We need 300 a year of the large gear that drives the hollow reducer in a robot's wrist. It sits on the reducer's input sleeve, whose flange (96 mm across, with six M5 threads 9 deep on an 83 circle) is the datum, z = 0, and whose 65 mm nose rises to z = 34; a 65 × 85 × 10 ball bearing is pressed onto that nose, its inner ring 70.7 across at the face, and it must be held up from below with 0.4 mm of end play under the housing's shoulder at z = 34. The driving pinion has 29 teeth of module 2 at 20°, stands 110 mm away from z = −1 to 21 and brings 23 N·m at most; the greased room is 174 mm across, and the pair should have about 0.24 mm of backlash.

A 110 mm centre distance with 29 teeth on the pinion leaves 81 for this gear, 166 mm over the tips. That clears the room's wall by 4 mm. The teeth are 20 mm wide and stay within the pinion's.

The gear slips over the nose with 0.06 mm of play and is clamped to the flange by six M5 screws, with their heads sunk 6 mm. The torque is 23 × 81 / 29 = 64 N·m. At 8 kN a screw and a friction of 0.1, the joint holds 6 × 8,000 × 0.1 × 0.0415 = 199 N·m, so no key is needed.

A low hub rises to z = 23.6 and carries the bearing there, 0.4 mm short of the shoulder. At 70 mm across it touches the inner ring only.

It is turned, hobbed and case-hardened. The hub lies well inside the tooth roots, out of the hob's way. The teeth are thinned by 0.12 mm.

CAD program (build123d, mm):

```python
"""Wrist centre gear. The sleeve's flange, z = 0 in the brief, lies at z = -160 here; up is the same."""

import math
from collections import namedtuple
from build123d import *

WRIST_DROP = 300
LEAD_IN = 0.8
SLIP = 0.06
CLEARANCE = {3: 3.4, 4: 4.5, 5: 5.5, 6: 6.6, 8: 9, 10: 11, 12: 13.5, 16: 17.5, 20: 22}
CAP_HEAD = {3: (5.5, 2.5), 4: (7, 3), 5: (8.5, 4), 6: (10, 5), 8: (13, 6), 10: (16, 8), 12: (18, 10), 16: (24, 14), 20: (30, 17)}  # ISO 4762: head, key
MILL_POINT = 140
Sleeve = namedtuple("Sleeve", "bore nose flange seat top pcd bolt")  # a hollow reducer's input, which takes the centre gear
SWIVEL_SLEEVE, WRIST_SLEEVE = Sleeve(120, 130, 190, 146, 195, 166, 8), Sleeve(58, 65, 96, 112, 146, 83, 5)
Ring = namedtuple("Ring", "d D w")  # a bearing, seal or nut: bore, outside, width
SWIVEL_BEARING = Ring(130, 165, 18)
WRIST_BEARING = Ring(65, 85, 10)
DECK = 176
Gear = namedtuple("Gear", "module teeth low high")  # spur gears; heights in the turret or the wrist
SWIVEL_GEAR = Gear(2.5, 112, 322, 347)
WRIST_GEAR = Gear(2, 81, -160, -140)
BACKLASH = 0.12
SWIVEL_GEAR_HUB, WRIST_GEAR_HUB, END_PLAY = 138, 70, 0.4  # a centre gear's hub holds its bearing up by the inner ring, so far from the housing's shoulder
FLANGE_SEAT = 28
HERE = Location()


def up(z):
    return Pos(0, 0, z)


def polar(r, degrees):
    return r * math.cos(math.radians(degrees)), r * math.sin(math.radians(degrees))


def circle(at, pcd, count, start=None):
    """Places on a bolt circle; count may be a list of angles."""
    angles = [(180 / count if start is None else start) + 360 * k / count for k in range(count)] if isinstance(count, int) else count
    return [at * Pos(*polar(pcd / 2, a)) for a in angles]


def oblong(u0, u1, v0, v1, r):
    return [(u0, v0, r), (u1, v0, r), (u1, v1, r), (u0, v1, r)]


def window(wide, high, r, u=0, v=0):
    return oblong(u - wide / 2, u + wide / 2, v - high / 2, v + high / 2, r)


ACROSS = {"Z": lambda u, v, w: Vector(u, v, w), "Y": lambda u, v, w: Vector(u, w, v), "X": lambda u, v, w: Vector(w, u, v)}


def outline(points, place, eased=False):
    """A closed wire of lines and corner radii; place turns (u, v) into a point. Eased corners are cubic, for lofts."""
    spots, bends = [Vector(*p[:2]) for p in points], []
    for k, here in enumerate(spots):
        a, b = (spots[k - 1] - here).normalized(), (spots[(k + 1) % len(spots)] - here).normalized()
        r, half = points[k][2] if len(points[k]) > 2 else 0, math.radians(a.get_angle(b)) / 2
        reach = r / math.tan(half) if r else 0
        middle = here + (a + b).normalized() * (r / math.sin(half) - r) if r else None
        bends.append([q and place(q.X, q.Y) for q in (here + a * reach, middle, here + b * reach)])
    edges = []
    for (start, middle, end), following in zip(bends, bends[1:] + bends[:1]):
        if middle and eased:
            rise, lead = (middle - (start + end) / 2) * 4 / 3, (end - start) * 0.24
            edges.append(Edge.make_bezier(start, start + lead + rise, end - lead + rise, end))
        elif middle:
            edges.append(Edge.make_three_point_arc(start, middle, end))
        edges += [Edge.make_line(end, following[0])] if (end - following[0]).length > 1e-6 else []
    return Wire(edges)


def prism(points, w0, w1, axis="Y", edge=0):
    """An outline drawn straight along an axis, its end edges rounded."""
    way = ACROSS[axis](0, 0, 1)
    solid = Solid.extrude(Face(outline(points, lambda u, v: ACROSS[axis](u, v, w0))), way * (w1 - w0))
    return solid.fillet(edge, [e for f in solid.faces().filter_by(Axis((0, 0, 0), way)) for e in f.edges()]) if edge else solid


def spun(points, at=HERE):
    """An outline (radius, height, corner radius) turned about the z of a place."""
    return at * Solid.revolve(Face(outline(points, lambda r, z: Vector(r, 0, z))), 360, Axis.Z)


def rod(at, d, z0, z1):
    return at * up(z0) * Solid.make_cylinder(d / 2, z1 - z0)


def chamfered(profile):
    """A turned profile as plain points, its chamfers cut."""
    points = []
    for k, (r, z, *c) in enumerate(profile):
        ways = [(Vector(*q[:2]) - Vector(r, z)).normalized() * c[0] for q in (profile[k - 1], profile[(k + 1) % len(profile)])] if c else [Vector()]
        points += [(round(r + w.X, 3), round(z + w.Y, 3)) for w in ways]
    return points


def section(profile):
    """The sketch that a turned piece is revolved from."""
    with BuildSketch(Plane.XZ) as sketch:
        with BuildLine():
            Polyline(*chamfered(profile), close=True)
        make_face()
    return sketch.sketch


def tooth_gaps(g):
    """The gaps of a 20 degree involute wheel as solids; a tooth stands on +x."""
    pitch, involute = g.module * g.teeth / 2, lambda a: math.tan(a) - a
    base, root, tip = pitch * math.cos(math.radians(20)), pitch - 1.25 * g.module, pitch + 1.1 * g.module
    half = lambda r: math.degrees((math.pi * g.module + 2 * BACKLASH) / (4 * pitch) - involute(math.radians(20)) + involute(math.acos(min(base / r, 1))))
    radii = [max(base, root) + (tip - max(base, root)) * (k / 4) ** 1.3 for k in range(5)]
    flanks = [[Vector(*polar(r, side * half(r)), g.low - 1) for r in radii] for side in (-1, 1)]
    feet = [Vector(*polar(root, side * half(root)), g.low - 1) for side in (-1, 1)]
    edges = [*(Edge.make_spline(f) for f in flanks), Edge.make_line(*feet), Edge.make_line(flanks[0][-1], flanks[1][-1])]
    edges += [Edge.make_line(a, f[0]) for a, f in zip(feet, flanks) if root < base]
    gap = Solid.extrude(Face(Wire.combine(edges)[0]), (0, 0, g.high - g.low + 2))
    return [Rot(0, 0, (k + 0.5) * 360 / g.teeth) * gap for k in range(g.teeth)]


def tip_r(g):
    return g.module * (g.teeth + 2) / 2


Cut = namedtuple("Cut", "kind at d depth other lead", defaults=(0, 0, 0))


def drilled(places, d, depth, point=MILL_POINT):
    return [Cut("drill", at, d, depth, point) for at in places]


def sunk(places, d, depth):
    return [Cut("sink", at, d, depth) for at in places]


def pilot(cut):
    """Diameter and full depth of the drilling under a thread or a reamed hole."""
    return (round((cut.d - cut.other) * 10 + 0.01) / 10, cut.depth + 2 * cut.other) if cut.kind == "tap" else (round(20 * (cut.d - 0.2)) / 20, cut.depth + 0.52)


def removed(cut):
    r, point = cut.d / 2, 1 / math.tan(math.radians(cut.other if cut.kind in ("drill", "ream") else MILL_POINT) / 2)
    if cut.kind == "flat":
        return cut.at * prism(window(cut.d, cut.other, cut.lead), 0, cut.depth, "Z")
    if cut.kind == "tenon":
        return cut.at * (prism(window(cut.d + 30, cut.other + 30, 0), -cut.depth, 2, "Z") - prism(window(cut.d, cut.other, cut.lead), -cut.depth, 2, "Z"))
    if cut.kind == "spot":
        return rod(cut.at, cut.d, 0, cut.depth)
    if cut.kind == "spigot":
        return spun([(r, -cut.depth), (cut.other / 2, -cut.depth), (cut.other / 2, 1), (r - cut.lead - 1, 1), (r, -cut.lead)], cut.at)
    mouth = [(r + cut.lead + 0.2, 0.2), (r, -cut.lead)] if cut.lead else [(r, 0.2)]
    floor = [(0, -cut.depth - r * point * (cut.kind == "drill"))]
    if cut.kind in ("tap", "ream"):
        d, depth = pilot(cut)
        floor = [(d / 2, -cut.depth), (d / 2, -depth), (0, -depth - d / 2 * point)]
    return spun([(0, 0.2), *mouth, (r, -cut.depth), *floor], cut.at)


def machine(cuts):
    """Takes the features out of the part that is being built: faces first, then bores, then holes."""
    for cut in (c for c in cuts if c.kind in ("flat", "tenon")):
        add(removed(cut), mode=Mode.SUBTRACT)
    for kinds in (("spot", "spigot"), ("bore", "sink"), ("drill", "ream", "tap")):
        if tools := [removed(c) for c in cuts if c.kind in kinds]:
            add(tools, mode=Mode.SUBTRACT)


SWIVEL_ROOF = DECK + SWIVEL_SLEEVE.top - SWIVEL_BEARING.w
WRIST_ROOF = FLANGE_SEAT - WRIST_DROP + WRIST_SLEEVE.top - WRIST_BEARING.w


def centre_gear_profile(g, s):
    hub, roof = (SWIVEL_GEAR_HUB, SWIVEL_ROOF) if g is SWIVEL_GEAR else (WRIST_GEAR_HUB, WRIST_ROOF)
    r, shoulder = (s.nose + SLIP) / 2, roof - END_PLAY
    return [(r, g.low, LEAD_IN), (tip_r(g), g.low, LEAD_IN), (tip_r(g), g.high, LEAD_IN), (hub / 2, g.high), (hub / 2, shoulder, 0.3), (r, shoulder, 0.3)]


def centre_gear_cuts(g, s):
    holes = circle(up(g.high), s.pcd, 6)
    return sunk(holes, CAP_HEAD[s.bolt][0] + 1.5, s.bolt + 1) + drilled(holes, CLEARANCE[s.bolt], g.high - g.low + 1)


profile = centre_gear_profile(WRIST_GEAR, WRIST_SLEEVE)
g = WRIST_GEAR
cuts = centre_gear_cuts(WRIST_GEAR, WRIST_SLEEVE)
key = None

with BuildPart() as gear:
    revolve(section(profile), Axis.Z)
    machine(cuts)
    add(tooth_gaps(g) + ([key] if key else []), mode=Mode.SUBTRACT)

result = gear.part
```
